When a user turns the lever on a folding hinge, something must carry the lever's ramps' push to a lock ring deep inside the hub. That is this part, 6,000 a year.

Zero is the hub's outer face, and plus is outward. A fixed journal of 22.6 mm diameter stands on the face. Three holes of 5.8 mm, at 15 mm radius and 120° apart, lead through the hub to the ring, whose face lies at −22.5 mm when locked.

The lever turns 60° round the journal. Its three ramps, centred on 22 mm radius, lie at +23 mm when locked and move their contact 7 mm inward. Up to +12.5 mm, where the ramps' lower edge begins, the space inside the lever is free out to 26.5 mm radius.

Springs push back with up to 90 N. The part must slide freely without grease, in damp and dust, and mustn't turn with the lever.

Acetal slides on glass-filled plastic without grease and hardly swells in the damp, so the plate is moulded in it.

It is a 3 mm ring, 52 mm across, with three legs on one side and three studs on the other. The legs, at 15 mm radius, run through the hub's holes to the lock ring. They push it and also keep the plate from turning. They taper from 5.2 to 4.6 mm, which gives the draft and leaves clearance in the holes. At 30 N each the push alone gives about 2 MPa.

The studs are 4.4 mm thick and have rounded tips, so they ride up the ramps without digging in. They reach +23 mm. The ramps climb at about 23°, so they also push the studs sideways. The legs pass this force to the hub's holes and rub there, which with friction of 0.25 adds 12 N to each stud's 30 N. Each stud then takes 42 × tan 37° = 32 N sideways. Over its length of 12.8 mm that makes about 49 MPa at the foot, three quarters of the 65 MPa at which acetal yields. The legs, on their smaller radius, press on the hub with 32 × 22 / 15 = 47 N each, at most 7.2 mm from the ring, which bends them with less than 25 MPa.

The ring's inner face sits at +7.2 mm, so after 7 mm of travel it is still 0.2 mm off the hub. Its bore clears the journal by 0.3 mm all round.

The part in FreeCAD (millimetres):

```python
"""Cam plate."""

import math

import FreeCAD as App
import Part
from FreeCAD import Vector

FINE_DRAFT = 0.6
WALL = 3
TOP_HUB_INNER, TOP_HUB_OUTER = 86.5, 115
HUB_BOSS_R = 11
RING_WIDTH = 12
LEG_R, LEG_D, CAM_LEG_D, STUD_R = 15, 4.4, 5.2, 22
CAM_PLATE_Z, CAM_PLATE_R, RAMP_FOOT = 7.2, 26, 23


def polar(r, angle):
    return r * math.cos(math.radians(angle)), r * math.sin(math.radians(angle))


def lean(height, draft):
    """How far a drafted wall moves over its height."""
    return abs(height) * math.tan(math.radians(draft))


def post(at, d, z0, z1, draft):
    """A round boss or core pin of diameter d at z0, narrowing toward z1."""
    high = abs(z1 - z0)
    return Part.makeCone(d / 2, d / 2 - lean(high, draft), high,
                         Vector(at[0], at[1], z0), Vector(0, 0, math.copysign(1, z1 - z0)))


def make_stud(face):
    tip = LEG_D / 2 - 0.15
    r = tip - 0.1
    axis_foot, foot = Vector(0, 0, face), Vector(LEG_D / 2, 0, face)
    corner, axis_top = Vector(tip, 0, RAMP_FOOT), Vector(0, 0, RAMP_FOOT)

    # the rounded tip, tangent to the drafted side and the flat end
    a, b = (corner - foot).normalize(), Vector(-1, 0, 0)
    half = a.getAngle(b) / 2
    start = corner - a * (r * math.tan(half))
    middle = corner + (b - a).normalize() * (r * (1 / math.cos(half) - 1))
    end = corner + b * (r * math.tan(half))

    profile = Part.Wire([
        Part.LineSegment(axis_foot, foot).toShape(),
        Part.LineSegment(foot, start).toShape(),
        Part.Arc(start, middle, end).toShape(),
        Part.LineSegment(end, axis_top).toShape(),
        Part.LineSegment(axis_top, axis_foot).toShape(),
    ])
    return Part.Face(profile).revolve(Vector(0, 0, 0), Vector(0, 0, 1), 360)


def make_cam_plate():
    face = CAM_PLATE_Z + WALL
    stud = make_stud(face)
    base = Vector(0, 0, CAM_PLATE_Z)
    plate = Part.makeCylinder(CAM_PLATE_R, WALL, base).cut(
        Part.makeCylinder(HUB_BOSS_R + 0.6, WALL, base))
    studs = [stud.translated(Vector(*polar(STUD_R, 120 * k), 0)) for k in range(3)]
    legs = [post(polar(LEG_R, 120 * k), CAM_LEG_D, CAM_PLATE_Z,
                 TOP_HUB_INNER + RING_WIDTH / 2 - TOP_HUB_OUTER, FINE_DRAFT) for k in range(3)]
    return plate.multiFuse(studs + legs).removeSplitter()


result = make_cam_plate()
Part.show(result)
```
